Both sides of a laser cabinet use the same wall, so 600 are needed a year. Heights are from the shop floor, depths from the cabinet's front.

The wall stands on a floor plate whose top is at 76 mm and carries a deck whose underside is at 562 mm; both are 640 mm deep with 7.5 mm corner radii. Front and rear frame sheets are welded inside its ends. The removable panel at the back needs a 263 mm opening in a cabinet 315 mm wide.

A laser source stands inside, from 70 to 550 mm deep and up to 476 mm high. Technicians must reach it along its whole length. An outer service cover closes the way in. It is screwed under the floor. At the top it is held by a stud with a 5 mm neck and 12 mm head, which is pushed up behind a horizontal edge at 540 mm. The stud sits 110 mm from one end of the wall. A lock with a 16 mm barrel sits 110 mm from the other end, centred at 520 mm; it reaches in through the opening, and its cam turns up behind a keeper that hangs from the deck.

The wall bears deck, hood and console, about 7.5 kg, and pushing loads when the cabinet is rolled. The left wall also carries the front door, about 2.2 kg, on two hinges welded to its outer face, from 5 to 20 mm deep and centred at 160 and 490 mm.

This wall is mostly a hole, so its bends have to supply the stiffness. It is one piece of 1.5 mm DC01, laser-cut and then bent to a channel 640 mm deep and 486 mm high.

Both ends turn in by 26 mm. The two flanges leave the 263 mm opening at the back, stiffen the upright edges and give the frame sheets something to be welded to. An inside bend radius of 6 mm makes 7.5 mm outside, the same as the floor and deck corners.

The service opening is 520 × 410 mm with 10 mm corners. It runs from 60 to 580 mm deep and so passes both ends of the source. Uprights of 60 mm remain in front and behind, a 54 mm band below and 22 mm above.

The opening's upper edge lies at 540 mm and doubles as the catch for the cover's stud. No separate hook is needed on the wall. The shape is symmetrical front to back, so one part serves both sides.

The part in OpenSCAD (millimetres):

```openscad
// Laser side.

$fn = 96;

SKIN_T = 1.5;
SKIN_R = 6;
FRAME_T = 3;
FLOOR_T = 6;
CASTOR_H = 70;
POST = 26;
LASER = [315, 640, 565];

FLOOR_TOP = CASTOR_H + FLOOR_T;
SIDE_HATCH = [60, 580, 130, 540];

module span(u0, u1, v0, v1, r) {
    translate([u0 + r, v0 + r])
        offset(r = r)
            square([u1 - u0 - 2 * r, v1 - v0 - 2 * r]);
}

// The section of a bent sheet, open towards +x; r is the inside radius.
module folded(depth, width, t, r) {
    module core() {
        translate([r + t, r + t])
            square([depth, width - 2 * (r + t)]);
    }

    intersection() {
        square([depth, width]);
        difference() {
            offset(r = r + t) core();
            offset(r = r) core();
        }
    }
}

module opening() {
    span(SIDE_HATCH[0], SIDE_HATCH[1], SIDE_HATCH[2], SIDE_HATCH[3], 10);
}

module upright() {
    difference() {
        translate([0, 0, FLOOR_TOP])
            linear_extrude(LASER[2] - FRAME_T - FLOOR_TOP)
                folded(POST, LASER[1], SKIN_T, SKIN_R);
        translate([-1, 0, 0])
            rotate([90, 0, 90])
                linear_extrude(4)
                    opening();
    }
}

upright();
```
